A sprung roller steadies each end of an overhead vehicle from below the rail. Its fork swings on a pin, and this bracket holds that pin above the deck. Distances run outward from the vehicle's middle, heights from the deck's top.

- Pin axis, level and across the rail: 186 mm out, 76 mm high. It turns in two flanged bushes, 12 mm outside and 8 mm long, with flanges 5.8 mm thick.
- The fork is 32 mm wide inside.
- The foot may stand between 95 and 170 mm out, on a 6 mm aluminium deck that can be drilled. The deck ends 164 mm out, and the toe may overhang it.
- An M6 up-stop bolt stands 112 mm out, with a 10 mm sleeve whose lower end is 13 mm high. The fork's tongue reaches 118 mm out, 35 to 49 mm high.
- The rail's underside, 100 mm high, dips by 10 mm at 193 mm out when the vehicle pitches.
- Off the rail the pin carries less than 30 N; in bends the roller also pushes sideways.
- Ten a year.

The load is small, but the pin must stay square and in place, so I want one stiff piece. It is milled from 6061, lying on its side: a foot from 101 to 166 mm out, and a strut that rises at 42 degrees to the pin. The toe's last 2 mm overhang the deck, well beyond its screw.

The piece is 20 mm wide. With both bush flanges that makes 31.6 mm, which leaves 0.4 mm in the fork. One 12 mm bore takes both bushes. The tip is cut level at 85 mm, 5 mm below the rail at full pitch, with 3 mm of metal above the bore.

At the heel a notch leaves a seat 13 mm high for the sleeve. Its upright wall, 123 mm out, stays 5 mm clear of the tongue. The up-stop's bolt passes through the heel and also holds the foot; a second M6 screw comes up into the toe from below. Two 4 mm pins between them locate the foot.

A slot 36 x 10 mm lightens the strut. Inside corners of 5 mm or more suit an 8 mm cutter.

The part in build123d (millimetres):

```python
"""Outrigger."""

from math import cos, radians, sin, tan
from build123d import *

PIVOT_X, PIVOT_H, OUTRIGGER_WIDE, OUTRIGGER_LEAN, OUTRIGGER_WINDOW = 186, 76, 20, 42, (26, 10)
FOOT_TO, FOOT_HIGH, TOE_SCREW_X = 166, 13, 149
HEEL_SCREW_X, HEEL_TO, FOOT_PIN_XS, FOOT_PIN, FOOT_PIN_DEEP = 112, 123, (121, 140), (4, 12), 7
CROTCH_R = 5.5  # between foot and strut, on both sides
OUTRIGGER_TOP_H = PIVOT_H + 9  # the tip is cut level, to clear the rail when the vehicle pitches
BUSH_D = 12
CLEAR = {2.5: 2.9, 3: 3.4, 4: 4.5, 5: 5.5, 6: 6.6}
PRESS = 0.02
LEAD_IN = 0.4
UP = (0, 0, 1)
DOWN = (0, 0, -1)
RIGHT = (1, 0, 0)
RISING = (Align.CENTER, Align.CENTER, Align.MIN)
SINKING = (Align.CENTER, Align.CENTER, Align.MAX)
CUT = Mode.SUBTRACT


def on(x=0, y=0, z=0, way=UP):
    """A place whose z axis points the given way; on a level axis its x axis points up."""
    return Location(Plane((x, y, z), x_dir=RIGHT if way in (UP, DOWN) else UP, z_dir=way))


def hole(d, deep, *places):
    with Locations(*places):
        Cylinder(d / 2, deep, align=SINKING, mode=CUT)


def circles(d, points):
    """Holes in the sketch in hand."""
    with Locations(*points):
        Circle(d / 2, mode=CUT)


def outrigger_points():
    """Corners of the outrigger's outline, from its heel round the toe and the tip to the heel's notch, and the middle of its window."""
    half, along = OUTRIGGER_WIDE / 2, Vector(cos(radians(OUTRIGGER_LEAN)), sin(radians(OUTRIGGER_LEAN)))
    pivot, across = Vector(PIVOT_X, PIVOT_H), Vector(along.Y, -along.X)
    upper, lower = pivot + along * 11 - across * half, pivot + along * 11 + across * half
    down_to = lambda p, h: p - along * ((p.Y - h) / along.Y)
    heel = down_to(upper, FOOT_HIGH)
    points = [heel, Vector(heel.X, 0), Vector(FOOT_TO, 0), Vector(FOOT_TO, FOOT_HIGH), down_to(lower, FOOT_HIGH), lower,
              lower + across * ((OUTRIGGER_TOP_H - lower.Y) / across.Y), down_to(upper, OUTRIGGER_TOP_H), upper - along * ((upper.X - HEEL_TO) / along.X)]
    return [(p.X, p.Y) for p in points], tuple(pivot - along * 45)[:2]


points, window = outrigger_points()
with BuildPart() as part:
    with BuildSketch(Plane.XZ):
        with BuildLine():
            run = CROTCH_R / tan(radians(OUTRIGGER_LEAN / 2))
            start, end = Vector(points[4]) + Vector(run, 0), Vector(points[4]) + Vector(run, 0).rotate(Axis.Z, OUTRIGGER_LEAN)
            wall, seat = (HEEL_TO, FOOT_HIGH + CROTCH_R), (HEEL_TO - CROTCH_R, FOOT_HIGH)
            Polyline(end, *points[5:], wall)
            RadiusArc(wall, seat, CROTCH_R)
            Polyline(seat, *points[:4], start)
            RadiusArc(start, end, CROTCH_R)
        make_face()
        with Locations(window):
            SlotCenterToCenter(*OUTRIGGER_WINDOW, rotation=OUTRIGGER_LEAN, mode=CUT)
        circles(BUSH_D, [(PIVOT_X, PIVOT_H)])
    extrude(amount=OUTRIGGER_WIDE / 2, both=True)
    chamfer([edge for edge in part.edges().filter_by(GeomType.CIRCLE) if edge.is_closed], LEAD_IN)
    hole(CLEAR[6], FOOT_HIGH + 1, on(HEEL_SCREW_X, way=DOWN))
    hole(6, FOOT_HIGH + 1, on(TOE_SCREW_X, way=DOWN))
    hole(FOOT_PIN[0] - PRESS, FOOT_PIN_DEEP + 1, *[on(x, way=DOWN) for x in FOOT_PIN_XS])
    with Locations(*[(x, 0, FOOT_PIN_DEEP + 1) for x in FOOT_PIN_XS]):  # the drill's point
        Cone(FOOT_PIN[0] / 2 - 0.1, 0, 0.3 * FOOT_PIN[0], align=RISING, mode=CUT)

result = part.part
```
